Design the cutting tip for a tool that bares enamelled copper wire of 0.3 to 2.0 mm. Three tips, 120 degrees apart, spin round the wire at up to 10,000 rpm while the worker draws it out forward.

1. Each tip sits on a steel lever, 4 mm wide, whose middle plane contains the spin axis. With the head open, the seat faces the axis at a radius of 5.5 mm. It is 4 mm long, with a 1 mm shoulder at its rear.
2. The edge lies in that middle plane, on a circle of 2.5 mm when open. The lever pivots at radius 6.5 mm, 17.5 mm behind the shoulder, and swings 3.4 degrees to shut the circle to 0.2 mm. The tips must not touch.
3. Wire arrives through a 2.3 mm throat that ends 1 mm ahead of the seat. Shut tips must still gather it.
4. The edge presses with 7 to 11 N at 10,000 rpm and must not dig into soft copper.
5. One tip may take the whole 20 N wire pull.
6. Mass works against closing: 0.7 g at most.
7. Yearly need: 15,000.

On 2 mm wire the edge rubs at π × 2 × 10,000 / 60 = 1,050 mm/s, so it is tungsten carbide. A plain block, 4.25 mm from edge to seat and 4 mm long, is wire-cut from 2.5 mm sintered strip, and the bevels are ground.

The rake is −35 degrees, which scrapes enamel without digging into copper. With 8 degrees of clearance the wedge measures 90 + 35 − 8 = 117 degrees. Three of them fit round the axis with 3 degrees between neighbours.

The rear 2 mm carries the edge. The front 2 mm is ground back at 35 degrees, 1.4 mm deep at the end. Shut, the three facets form a funnel wider than the 2.3 mm throat.

At 2.5 mm wide the tip weighs about 0.6 g; the lever's full 4 mm would pass 0.7 g.

It is brazed to the seat. A 20 N pull at the edge bends the joint with 20 × 4.25 / (2.5 × 4² / 6) = 13 MPa. The edge is ground after brazing, because the joint's thickness would otherwise shift it.

The part in CadQuery (millimetres):

```python
"""Blade tip. The cutting edge runs forward along Y to the funnel; X points to the seat, Z against the way it turns."""

from math import cos, radians, sin, tan
import cadquery as cq

PIVOT_R = 6.5
ARM_W = 4
ARM_UNDER = -2
OPEN_D, TIP_L, TIP_T, SEAT_DEPTH = 2.5, 4, 2.5, 1
RAKE, CLEARANCE, FUNNEL_L, FUNNEL_ANGLE = -35, 8, 2, 35  # the negative rake scrapes the enamel without digging into the copper
TIP_H, TIP_BACK = PIVOT_R + ARM_UNDER + SEAT_DEPTH - OPEN_D / 2, ARM_W / 2


def lean(length, angle):
    return length * tan(radians(angle))


def polar(r, angle):
    return r * cos(radians(angle)), r * sin(radians(angle))


WEDGE_MIDDLE = polar(1, (90 - CLEARANCE + RAKE) / 2)
FUNNEL = cq.Plane(
    origin=(0, TIP_L - FUNNEL_L, 0),
    normal=(WEDGE_MIDDLE[0], -lean(1, FUNNEL_ANGLE), WEDGE_MIDDLE[1]),
)

lead = TIP_T - TIP_BACK
funnel = cq.Workplane(FUNNEL).rect(4 * TIP_L, 4 * TIP_L).extrude(-4 * TIP_L)
tip = (
    cq.Workplane("XZ")
    .polyline([(0, 0), (lean(lead, 90 + RAKE), -lead), (TIP_H, -lead), (TIP_H, TIP_BACK), (lean(TIP_BACK, CLEARANCE), TIP_BACK)])
    .close()
    .extrude(-TIP_L)
    .cut(funnel)
)

result = tip
```
